A short roller conveyor feeds cartons to a robot. This is the side rail nearer the operator; 200 a year. Take lengths from the stop end, heights from the rail's underside, and depths outward from the face toward the rollers.

The rail is 990 mm long. Thirteen rollers of 50 mm, with sprung 12 mm axles that reach 4 mm past the inner face, lie at 76 mm pitch from 39 mm on, 83 mm up. A carton that arrives askew may overhang the rollers and must pass over the rail. From below come M6 screws: the end stop's at 25 mm, the legs' at 144, 264, 776 and 896. From above, two M6 screws at 25 and 45 mm go into a lug under the rail's top. All are 22 mm deep. The leg plates end 38 mm deep. The rail carries half of two 25 kg cartons, 245 N.

The rail has an upright web for the axles and level faces for screws from above and below, so a channel suits it. Its flanges point outward, away from the rollers, and end level with the leg plates at 38 mm. The open side leaves room for nuts and a spanner.

At 100 mm high, its top is 8 mm below the tops of the rollers, so an overhanging carton rides over it. With 245 N in the middle of the 632 mm between the legs, the bending moment is 39 N m and the stress about 3 MPa. The rail sags by about 0.01 mm. The 3 mm of S235 are therefore strong and stiff enough with ease.

The blank is laser-cut and bent at a 3 mm inside radius. The axle holes are 12.2 mm, for an easy fit on sprung axles. Their upper edge is only 4.9 mm from the bend, which would pull them out of round, so they are drilled after bending, as are the 6.6 mm flange holes. Long edges are broken by 0.3 mm, because the operator reaches over them.

CAD program (CadQuery, mm):

```python
"""Near conveyor rail. x = 0 is the middle of its length, so the stop end is at x = -495; y is the height from the underside, z the depth from the inner face."""

import cadquery as cq

CLEAR = {2: 2.4, 2.5: 2.9, 3: 3.4, 4: 4.5, 5: 5.5, 6: 6.6, 8: 9, 10: 11, 12: 13.5, 16: 17.5}
EDGE = 0.3
CONVEYOR_X = 818
CONVEYOR_L = 990
CONVEYOR_HALF = 250
CHANNEL_Z, CHANNEL_H, CHANNEL_W, CHANNEL_T = 620, 100, 35, 3
ROLLER_Z = 703
ROLLER_PITCH = 76
ROLLER_COUNT = 13
AXLE_D = 12
STOP_SCREW_X = 25
LUG_SCREWS_X = (STOP_SCREW_X, 45)
LEG_X = (1022, 1654)
LEG_SCREW_X = 60
LEG_SCREW_Y = 269

ROLLER_X = [(k - (ROLLER_COUNT - 1) / 2) * ROLLER_PITCH for k in range(ROLLER_COUNT)]
LEG_SCREWS_X = [x + a * LEG_SCREW_X for x in LEG_X for a in (-1, 1)]
AXLE_HOLE, AXLE_HOLES = AXLE_D + 0.2, [(x, ROLLER_Z - CHANNEL_Z) for x in ROLLER_X]

# The end stop's and the legs' bolts from below, the stop lug's from above
bolt_z = LEG_SCREW_Y - CONVEYOR_HALF + CHANNEL_T
below = [(x - CONVEYOR_L / 2, bolt_z) for x in (STOP_SCREW_X, *[x - CONVEYOR_X for x in LEG_SCREWS_X])]
above = [(x - CONVEYOR_L / 2, bolt_z) for x in LUG_SCREWS_X]

# A channel whose flanges are bent up from its web; x runs against the cartons' travel
inside = (
    cq.Workplane("XY", origin=(0, CHANNEL_T, CHANNEL_T))
    .box(CONVEYOR_L, CHANNEL_H - 2 * CHANNEL_T, CHANNEL_W, centered=(True, False, False))
    .edges("|X and <Z")
    .fillet(CHANNEL_T)
)
rail = (
    cq.Workplane("XY")
    .box(CONVEYOR_L, CHANNEL_H, CHANNEL_W + CHANNEL_T, centered=(True, False, False))
    .edges("|X and <Z")
    .fillet(2 * CHANNEL_T)
    .cut(inside)
)

# Long cut edges, along the flanges and around both ends
rail = (
    rail.faces("<X or >X or >Z")
    .edges()
    .filter(lambda e: e.Length() > CHANNEL_T + 0.01)
    .chamfer(EDGE)
)

axle_holes = cq.Workplane("XY").pushPoints(AXLE_HOLES).circle(AXLE_HOLE / 2).extrude(CHANNEL_T)
lower_holes = cq.Workplane("XZ").pushPoints(below).circle(CLEAR[6] / 2).extrude(-CHANNEL_T)
upper_holes = (
    cq.Workplane("XZ", origin=(0, CHANNEL_H, 0))
    .pushPoints(above)
    .circle(CLEAR[6] / 2)
    .extrude(CHANNEL_T)
)

result = rail.cut(axle_holes).cut(lower_holes).cut(upper_holes)
```
